- Visible top of a pool cleaner's pump pod; it also shuts in a block of buoyancy foam.
- Datum: top of the flat plate on which it stands, z 0, pod centre, mm.
- Pod outline per quarter: (73,0)R170, (62,62)R46, (0,73)R170. The pod's wall rises to z 2.5, with its inner face 2.7 inside that outline.
- Two 2.9 mm tapping screws come up from below at (0,60) and (0,-60), and reach z 11.5. No fixing may show from above.
- Four screw heads, 5.5 across and 2.4 high, stand on the plate at (20,32), (-20,-32), (30,-52) and (-30,52).
- Room for at least 0.17 litre of foam, which pushes up with less than 2.5 N.
- Height available: 19.
- Water floods the inside, so depth puts no pressure on it. Sun and chlorine.
- Annual need: 30,000.

With water on both sides and about 2 N of lift from the foam, the cap is a light cover. An ABS shell of 2.2 mm, moulded with a straight pull, carries that easily.

Its foot stands 2.9 mm inside the pod's outline, so it drops within the pod's wall with 0.2 mm to spare, and the wall hides the edge and the gate. From there the sides rise almost straight and then round over to a top at 19 mm, which takes up all the height allowed. Two shallow dishes, 4 mm deep, shape the top. About 0.2 litre remains inside for foam.

The screws come from below, so two 6 mm bosses hang from the roof down to the foot. Their 2.4 mm pilots are 13 mm deep, 1.5 mm more than the screws reach, and stay blind, so the visible face is unbroken.

The part in FreeCAD (millimetres):

```python
"""Pod cap. The top of the plate on which it stands lies at z = 161."""

import FreeCAD as App
import Part
from FreeCAD import Vector
from math import atan2, copysign, cos, radians, sin, tan

RIB_DRAFT = 0.6  # ribs, bosses and bores
ENDS = (0, 180)  # the two dishes, half a turn apart
PILOT_SMALL = 2.4
BOSS_SMALL = 6
POD = [(73, 0, 170), (62, 62, 46), (0, 73, 170)]
CAP_TOP, CAP_DISH, CAP_WALL = 180, 4, 2.2
CAP_ROWS = [(161, 2.9), (165, 3.1), (170, 4.4), (175, 7.6), (178.6, 12.5), (CAP_TOP, 17)]  # height, and distance inside the pod's outline
CAP_RECESS = [(44.5, 8.5, 1), (41, 41, 27), (0, 47, 110), (-41, 41, 27), (-44.5, 8.5, 1)]
CAP_BANK = 54
CAP_SCREWS = [(0, 60), (0, -60)]


def half(corners):
    """The whole outline from its half on +Y."""
    return corners + [(x, -y, r) for x, y, r in reversed(corners) if y]


def quarter(corners):
    """The whole outline from its first quarter."""
    return half(corners + [(-x, y, r) for x, y, r in reversed(corners) if x])


def outline(corners, z=0, grow=0):
    """Lines and tangent arcs through the corners at height z, moved outward by grow."""
    if sum(a[0] * b[1] - a[1] * b[0] for a, b in zip(corners, corners[1:] + corners[:1])) < 0:
        corners = corners[::-1]
    points, bends = [Vector(x, y, z) for x, y, _ in corners], []
    for k, (here, (_, _, radius)) in enumerate(zip(points, corners)):
        a, b = (here - points[k - 1]).normalize(), (points[(k + 1) % len(points)] - here).normalize()
        turn = atan2(a.cross(b).z, a.dot(b))
        side, out = copysign(1, turn), Vector(a.y + b.y, -a.x - b.x, 0).normalize()
        tip = here + out * (grow / cos(turn / 2))
        radius = radius and max(radius + side * grow, 0.3)
        run = radius * tan(abs(turn) / 2)
        bends.append((tip - a * run, tip - out * (side * radius * (1 / cos(turn / 2) - 1)), tip + b * run, radius))
    edges = []
    for (start, middle, end, radius), after in zip(bends, bends[1:] + bends[:1]):
        if radius:
            edges.append(Part.Arc(start, middle, end).toShape())
        edges.append(Part.LineSegment(end, after[0]).toShape())
    return Part.Wire(edges)


def prism(corners, z0, z1, draft, grow=0):
    """The outline, grown, at z0, drawn to z1. A positive draft narrows it on the way."""
    return Part.makeLoft([outline(corners, z0, grow), outline(corners, z1, grow - abs(z1 - z0) * tan(radians(draft)))], True, True)


def post(x, y, z0, z1, d, draft=-RIB_DRAFT):
    """A boss or bore of diameter d at z0, drawn up to z1. A positive draft narrows it on the way."""
    high = z1 - z0
    return Part.makeCone(d / 2, d / 2 - high * tan(radians(draft)), high, Vector(x, y, z0))


def cored(x, y, mouth, floor, d):
    """A blind hole of diameter d at its mouth, as a core pin leaves it."""
    return post(x, y, mouth, floor, d, RIB_DRAFT)


def turned(shape, angles):
    return [shape.rotated(Vector(0, 0, 0), Vector(0, 0, 1), a) for a in angles]


def creases(shape, above):
    """The level edges over a height: the rims and the foot of the dishes' banks."""
    edges = []
    for edge in shape.Edges:
        heights = [v.Z for v in edge.Vertexes]
        if min(heights) > above and max(heights) - min(heights) < 0.01:
            edges.append(edge)
    return edges


def cap_skin(inset):
    lean = [(z - inset * (k / (len(CAP_ROWS) - 1)) ** 1.3, back + inset * (1 - (k / (len(CAP_ROWS) - 1)) ** 2.5)) for k, (z, back) in enumerate(CAP_ROWS)]
    spread = inset * (1 - sin(radians(CAP_BANK))) / cos(radians(CAP_BANK))
    # solid, not ruled, not closed, degree up to 8
    skin = Part.makeLoft([outline(quarter(POD), z, -back) for z, back in lean], True, False, False, 8)
    for dish in turned(prism(CAP_RECESS, CAP_TOP - CAP_DISH - inset, CAP_TOP + 0.2 - inset, -CAP_BANK, spread), ENDS):
        skin = skin.cut(dish)
    if not inset:
        skin = skin.makeFillet(3, creases(skin, CAP_TOP - CAP_DISH - 1))
    return skin


def make_pod_cap():
    foot = CAP_ROWS[0][0]
    middle = cap_skin(CAP_WALL / 2)
    bosses = [post(x, y, foot, CAP_TOP, BOSS_SMALL).common(middle) for x, y in CAP_SCREWS]
    cap = cap_skin(0).cut(cap_skin(CAP_WALL))
    cap = cap.multiFuse(bosses).removeSplitter()
    for x, y in CAP_SCREWS:
        cap = cap.cut(cored(x, y, foot, foot + 13, PILOT_SMALL))
    return cap


result = make_pod_cap()
Part.show(result)
```
